Two of these hold the shoulder strap to the side of a plastic drawing tube, so we need 100,000 a year.

Each sits on a raised pad 37 mm long and 43 mm wide, with edges rounded to 4 mm. Its ends slope at 30 degrees and its sides at 70, so the rounding leaves a flat 34.8 mm long and 37.4 mm wide; stay on the flat. Take the middle of the pad's face as datum. The pad's wall is 2 mm PP, hollow behind, with no access from inside. A fixing may project 7.6 mm behind the pad's face.

The strap is 25 mm webbing, 1.2 mm thick, and runs lengthwise. At one place it slides through in a single layer; at the other it loops round the part twice. It must not chafe.

The worst pull is 200 N at a slant: 179 N along the tube and 89 N away from it. The tube is used outdoors.

Webbing has to pass under something narrow and smooth, so the part is a plate with a bridge. The bridge spans 27 mm and is about 6 x 5 mm with rounded edges. Under 200 N it sees 200 x 27 / 8 = 675 N mm, about 42 MPa with free ends. That rules out PP; acetal bears it and lets the webbing slide.

The bridge's middle is 8.5 mm above the pad, which leaves 6 mm beneath for the loops. Sloping cheeks carry the lengthwise pull from the bridge into the 32 x 37 mm plate.

It is injection moulded. A window in the plate lets the mould core reach the bridge's underside, so no slide is needed.

Two countersunk 4 mm blind rivets, 10 mm either side of the bridge, are set from outside. With the plate prying on its end, the harder-pulled one takes about 110 N.

CAD program (OpenSCAD, mm):

```openscad
/* Anchor. */

$fn = 96;
eps = 0.01;

PLATE_T = 3;
STRAP_W = 25;
SLOT_W = STRAP_W + 2;
ANCHOR_L = 32;
BRIDGE_H = 8.5;
BRIDGE_W = 6;
BRIDGE_T = 5;
CHEEK_H = 7.5;
ANCHOR_W = 37;
WINDOW = 8;
ANCHOR_RIVET = 10;  // the rivets beside the bridge are set with a long nosepiece
RIVET_HOLE = 4.1;
RIVET_HEAD = 8.4;
DRAFT = 1.5;  // on moulded walls
SHUT_DRAFT = 3;  // where steel shuts on steel

// The arc that rounds corner b on the way from a to c.
function fillet(a, b, c, r, steps = 24) =
    let (
        u = (a - b) / norm(a - b),
        v = (c - b) / norm(c - b),
        half = acos(u * v) / 2,
        centre = b + (u + v) / norm(u + v) * r / sin(half),
        first = b + u * r / tan(half) - centre,
        start = atan2(first.y, first.x),
        sweep = sign(cross(-u, v)) * (180 - 2 * half)
    )
    [for (i = [0:steps])
        let (angle = start + sweep * i / steps)
        centre + r * [cos(angle), sin(angle)]];

// A rectangle with rounded corners, spanned between four copies of a round child.
module rounded(length, width, radius) {
    hull()
        for (x = [-1, 1], y = [-1, 1])
            translate([x * (length / 2 - radius), y * (width / 2 - radius), 0])
                children();
}

// The opening under the bridge.
module anchor_window() {
    radius = 0.6;
    rounded(WINDOW, SLOT_W + 2 * BRIDGE_H * tan(SHUT_DRAFT), radius)
        translate([0, 0, -eps])
            cylinder(
                h = BRIDGE_H + eps,
                r1 = radius + eps * tan(SHUT_DRAFT),
                r2 = radius - BRIDGE_H * tan(SHUT_DRAFT)
            );
}

top = BRIDGE_H + BRIDGE_T / 2;
cheek = (ANCHOR_W - STRAP_W) / 2 - 1;

side = [
    [ANCHOR_L / 2 - 2, 0],
    [ANCHOR_L / 2 - 2, PLATE_T - 0.5],
    [BRIDGE_W / 2 + 0.2, CHEEK_H],
    [BRIDGE_W / 2 + 0.1, top]
];

module cheek_profile() {
    right = [
        side[0],
        side[1],
        each fillet(side[1], side[2], side[3], 2),
        each fillet(side[2], side[3], [-side[3].x, top], 2)
    ];
    left = [for (i = [len(right) - 1:-1:0]) [-right[i].x, right[i].y]];
    polygon(concat(right, left));
}

module cheeks() {
    height = top + 1;
    inset = 2 * height * tan(DRAFT);
    intersection() {
        rotate([90, 0, 0])
            linear_extrude(ANCHOR_W, center = true)
                cheek_profile();
        for (y = [-1, 1])
            translate([0, y * (ANCHOR_W - 1 - cheek) / 2, 0])
                linear_extrude(height, scale = [1 - inset / ANCHOR_L, 1 - inset / cheek])
                    square([ANCHOR_L, cheek], center = true);
    }
}

module plate() {
    radius = 2;
    foot = [radius, 0];
    edge = [radius - PLATE_T * tan(DRAFT), PLATE_T];
    rounded(ANCHOR_L, ANCHOR_W, radius)
        rotate_extrude()
            polygon([
                [0, 0],
                foot,
                each fillet(foot, edge, [0, PLATE_T], 0.5),
                [0, PLATE_T]
            ]);
}

module bridge() {
    thickness = BRIDGE_T - 0.1;
    translate([0, 0, BRIDGE_H])
        rotate([90, 0, 0])
            linear_extrude(SLOT_W + 2, center = true)
                hull()
                    for (x = [-1, 1])
                        translate([x * (BRIDGE_W - thickness) / 2, 0])
                            circle(d = thickness);
}

// A countersunk hole, its head level with the top of the plate.
module rivet_hole() {
    depth = RIVET_HEAD / 2 / tan(60);
    translate([0, 0, -eps])
        cylinder(h = PLATE_T + 2 * eps, d = RIVET_HOLE);
    translate([0, 0, PLATE_T - depth])
        cylinder(h = depth + eps, r1 = 0, r2 = RIVET_HEAD / 2 + eps * tan(60));
}

module anchor() {
    difference() {
        union() {
            difference() {
                union() {
                    cheeks();
                    plate();
                }
                anchor_window();
            }
            bridge();
        }
        for (x = [-ANCHOR_RIVET, ANCHOR_RIVET])
            translate([x, 0, 0])
                rivet_hole();
    }
}

anchor();
```
